Design the rear drive wheel of a robotic mower, 200 mm across with at least 10 mm of soft tread moulded round it, and 30 mm wide at the rim; 60,000 a year. Measured outward from the rim's inner edge, the axle has a shoulder at 18 mm, a 12 mm hexagon up to 30 mm, and an M8 thread to 42 mm with a 16 mm washer and a nut; a bearing barrel 31 mm across reaches 15.5 mm into the wheel from inside. A 56 mm cap covers the nut and must clip on: inside its rim runs a bead 51.7 mm across, whose upper edge lies 1.95 mm above its foot. One wheel may carry all 100 N of the mower, and torque peaks at 4.5 N m, in wet grass.

PP-GF30 is light, takes no water and bonds to a soft tread moulded over it. The rim is 179 mm across, which leaves 10.5 mm for the tread.

The hexagon decides the hub. At 4.5 N m its flats press with about 4,500 / (½ × 11.5 × 6.9²) = 16 MPa if their whole length bears. The hole is drafted, 12.07 mm across flats at the washer and 12.32 mm at the shoulder, so its outer end takes the load first and beds in by a few hundredths. At 60 MPa, which the plastic bears, 4,500 / (¾ × 60 × 6.9²) = 2.1 mm of length carry the peak, so no metal insert is needed. The hub is 20 mm across and fills the 12 mm between shoulder and washer.

A thick disc would sink and cool slowly. Instead a skin, 4 mm thick on its faces and about 3 mm on its slopes, is folded into five spokes with pockets between them, and a rib stands behind each spoke. All of this stays at least 18 mm from the inner edge, clear of the barrel.

Five stiff hooks, 9 mm wide, catch the cap's bead. A window under each lets the mould's core form the barb without a slide.

The part in CadQuery (millimetres):

```python
"""Wheel."""

import math
import cadquery as cq

DRAFT, RIB_DRAFT = 1.0, 0.6  # degrees
WHEEL_WIDTH = 30
RIM_R = 89.5
WHEEL_WALL = 4
WHEEL_FACE = [(79, WHEEL_WIDTH), (59, 35), (30, 36.5)]  # (radius, height) along a spoke
SPOKES = 5
POCKET_FLOOR, POCKET_TOP = 22, 38
POCKET, POCKET_LEAN = [(26, 33), (60, 31), (83, 21), (83.5, 7)], [9, 8, 6, 6]
RIB, RIB_SLOPE = [(12, 15, 39), (77, 0.6, 27)], 0.5  # the pointed rib in it: (radius, half width, height) at root and tip
CAP_R = 28
CAP_EDGE = 38
HOOK_R, HOOK_Z, HOOK_WIDTH, HOOK_THICK, CAP_BEAD = 25.8, 32, 9, 2.6, 0.5  # five stiff hooks on the wheel catch a bead in the cap's springy rim
HUB_FOOT, HEX = 18, 12


def lean(height, degrees=DRAFT):
    return height * math.tan(math.radians(degrees))


def polar(radius, degrees):
    return radius * math.cos(math.radians(degrees)), radius * math.sin(math.radians(degrees))


def peg(d, root, tip):
    """A boss or a core pin on the z axis: d across at z = root, and narrowing to z = tip."""
    r, high = d / 2, abs(tip - root)
    direction = cq.Vector(0, 0, math.copysign(1, tip - root))
    return cq.Workplane(obj=cq.Solid.makeCone(r, r - lean(high, RIB_DRAFT), high, cq.Vector(0, 0, root), direction))


def turned(*points):
    """A solid turned about the z axis, from (radius, z)."""
    return cq.Workplane("XZ").polyline(points).close().revolve(360, (0, 0, 0), (0, 1, 0))


def around(part, start=0):
    """A copy of the part for each spoke."""
    return cq.Workplane("XY").polarArray(0, start, 360, SPOKES).eachpoint(lambda loc: part.val().moved(loc))


def grown(points, by):
    """An anticlockwise polygon with its sides moved outward, each by its own amount."""
    points = [cq.Vector(p) for p in points]
    normals = [(b - a).normalized().cross(cq.Vector(0, 0, 1)) for a, b in zip(points, points[1:] + points[:1])]
    moved = []
    for k, p in enumerate(points):
        m, n, a, b = normals[k - 1], normals[k], by[k - 1], by[k]
        p = p + (m + n) * ((a + b) / 2 / (1 + m.dot(n)))
        if a != b:
            p = p + (m - n) * ((a - b) / 2 / (1 - m.dot(n)))
        moved.append(p)
    return moved


def level(row, z):
    return [cq.Vector(p.x, p.y, z) for p in row]


def facets(a, b):
    """The flat-faced solid between two polygons."""
    rings = [a, b, *([a[k - 1], a[k], b[k], b[k - 1]] for k in range(len(a)))]
    faces = [cq.Face.makeFromWires(cq.Wire.makePolygon(ring, close=True)) for ring in rings]
    return cq.Workplane(obj=cq.Solid.makeSolid(cq.Shell.makeShell(faces)))


def wheel_pocket(wall):
    """The room between two spokes, less the pointed rib that stands in it; with a wall, its copy on the inner face."""
    side, floor = 0.4 * wall, POCKET_FLOOR - wall
    outline = [polar(r, -a) for r, a in POCKET] + [polar(r, a) for r, a in POCKET[::-1]]
    mouth = grown(outline, [side] * len(outline))
    foot = grown(mouth, [-k for k in (*POCKET_LEAN, *POCKET_LEAN[-2::-1], 0)])
    (root, wide, high), (tip, narrow, low) = RIB
    ridge = [
        cq.Vector(root, side - wide, high - wall),
        cq.Vector(tip - side, -narrow, low - wall),
        cq.Vector(tip - side, narrow, low - wall),
        cq.Vector(root, wide - side, high - wall),
    ]
    base = [p + cq.Vector(RIB_SLOPE, math.copysign(RIB_SLOPE, p.y), -1) * (p.z - floor + 1) for p in ridge]
    return (
        facets(level(mouth, POCKET_TOP - wall), level(foot, floor))
        .cut(facets(ridge, base))
        .cut(peg(2 * (WHEEL_FACE[-1][0] + 0.8 - wall), floor - 1, POCKET_TOP + 1))
    )


def hook_window():
    """Under each hook, for the steel that forms its barb."""
    root = WHEEL_WIDTH - WHEEL_WALL
    return (
        cq.Workplane("XY", origin=(HOOK_R, 0, root))
        .rect(4, HOOK_WIDTH + 0.4)
        .extrude(HOOK_Z - root, taper=DRAFT)
        .cut(peg(2 * HOOK_R, HOOK_Z, root))
    )


w, ring, recess, floor = WHEEL_WALL, WHEEL_FACE[-1], CAP_R + CAP_BEAD + 0.1, WHEEL_WIDTH

# a rib behind each spoke
spoke_rib = (
    cq.Workplane("YX", origin=(49, 0, ring[1]))
    .rect(2.2, 82)
    .extrude(ring[1] - HUB_FOOT - 2, taper=RIB_DRAFT)
)

room = (
    turned(
        (0, -1),
        (RIM_R - w, -1),
        (RIM_R - w - lean(floor), floor - w),
        *((r, z - w) for r, z in WHEEL_FACE[:-1]),
        (recess + w - 0.3, ring[1] - w),
        (recess + w - 1, floor - w),
        (0, floor - w),
    )
    .cut(around(wheel_pocket(w)))
    .cut(peg(20, floor, HUB_FOOT))
    .cut(around(spoke_rib, 180 / SPOKES))
)

hook = turned(
    (HOOK_R - HOOK_THICK, floor),
    (HOOK_R, floor),
    (HOOK_R, HOOK_Z),
    (HOOK_R + CAP_BEAD, HOOK_Z),
    (HOOK_R + CAP_BEAD - 0.02, HOOK_Z + 0.6),
    (HOOK_R - 0.4, HOOK_Z + 2.5),
    (HOOK_R - HOOK_THICK + 0.2, HOOK_Z + 2.5),
).intersect(
    cq.Workplane("XY", origin=(HOOK_R, 0, floor)).rect(10, HOOK_WIDTH).extrude(CAP_EDGE - floor, taper=DRAFT)
)

hex_socket = (
    cq.Workplane("XY", origin=(0, 0, HUB_FOOT - 1))
    .polygon(6, 2 * (HEX + 0.1 + 2 * 0.12) / math.sqrt(3))
    .extrude(floor + 1 - (HUB_FOOT - 1), taper=RIB_DRAFT)
)

result = (
    turned(
        (0, 0),
        (RIM_R, 0),
        (RIM_R - lean(floor, RIB_DRAFT), floor),
        *WHEEL_FACE,
        (ring[0] - 0.3, ring[1] + 1),
        (recess + 0.15, ring[1] + 1),
        (recess, floor),
        (0, floor),
    )
    .cut(around(wheel_pocket(0)))
    .cut(room)
    .union(around(hook))
    .cut(around(hook_window()))
    .cut(hex_socket)
)
```
